Four fins form an upright cross at the tail of a model submarine, just ahead of the propeller. The hub joins them and fixes them to the hull. Datum: the hub's front end on the shaft's axis, z aft.
- Stern tube: brass, 8 mm outside, on the axis, ending at z 25. A bearing flange of 7.8 mm lies behind it. The hub slides on from aft and stays on for good.
- Fins: ABS, 4.4 mm thick, at 90° to each other. Their noses are rounded: 2.7 mm thick at z 0, and full from z 11 on. Their roots lie 5.5 mm from the axis along the hub's whole length.
- The hull's end wall, at z 15 to 17, has an opening of 15.4 mm round the hub.
- A stalled steering servo pushes a fin's tip along the axis with up to 19 N, 67 mm from the axis.
- Fresh or chlorinated water; 1,000 hubs a year.

A short tube with four grooves is a simple moulding if everything draws along its axis. It is ABS, like the fins, but solvent glue can't join them: draft and the fins' rounded noses leave gaps of up to 0.3 mm on the grooves' floors and 0.9 mm at their flanks, which it doesn't fill. A two-part methacrylate glue for ABS does, while a jig holds the fins square. Solvent doesn't bond brass either, so epoxy holds the hub on the roughened stern tube.

Space is tight. Between a tube of 4 mm radius and fin roots at 5.5 mm there are only 1.5 mm, for wall and draft together. If bore and grooves were drafted the same way, that wall would thin towards one end. So the bore widens forwards, from 8.04 to 8.5 mm, and the grooves open aft. The wall then stays at 1.2 mm throughout.

The outside is 15 mm at mid-length, with slight taper, and passes the 15.4 mm opening. Each groove is then about 2 mm deep.

19 N at 67 - 5.5 = 61.5 mm make 1,170 N mm on a fin's root. On the groove's floor alone, 25 x 4.4 mm would have a section modulus of 4.4 x 25²/6 = 458 mm³; the rounded nose leaves about 390 mm³. That is 1,170/390 = 3.0 MPa, and the glue at the groove's flanks shares it. The full 25 mm of length is what keeps this low.

The part in build123d (millimetres):

```python
"""Tail hub. Axis along z, from its front face. Four grooves take the fins' roots."""

import math
from build123d import *

DRAFT = math.tan(math.radians(0.6))
FIN_T = 4.4
FIN_ROOT = 5.5
HUB_D, HUB_FRONT, HUB_END = 15, 826, 851
BRASS_TUBE_D = 8
UP = (Align.CENTER, Align.CENTER, Align.MIN)

length = HUB_END - HUB_FRONT
with BuildPart() as hub:
    Cone(HUB_D / 2 + length * DRAFT / 2, HUB_D / 2 - length * DRAFT / 2, length, align=UP)
    Cone(BRASS_TUBE_D / 2 + length * DRAFT, BRASS_TUBE_D / 2 + 0.02, length, align=UP, mode=Mode.SUBTRACT)
    for k in range(4):
        for z, open_by in ((0, 0.02), (length, 0.02 + length * DRAFT)):
            with BuildSketch(Plane.XY.offset(z).rotated((0, 0, 90 * k))):
                with Locations((FIN_ROOT - open_by, 0)):
                    Rectangle(HUB_D, FIN_T + 2 * open_by, align=(Align.MIN, Align.CENTER))
        loft(mode=Mode.SUBTRACT)

result = hub.part
```
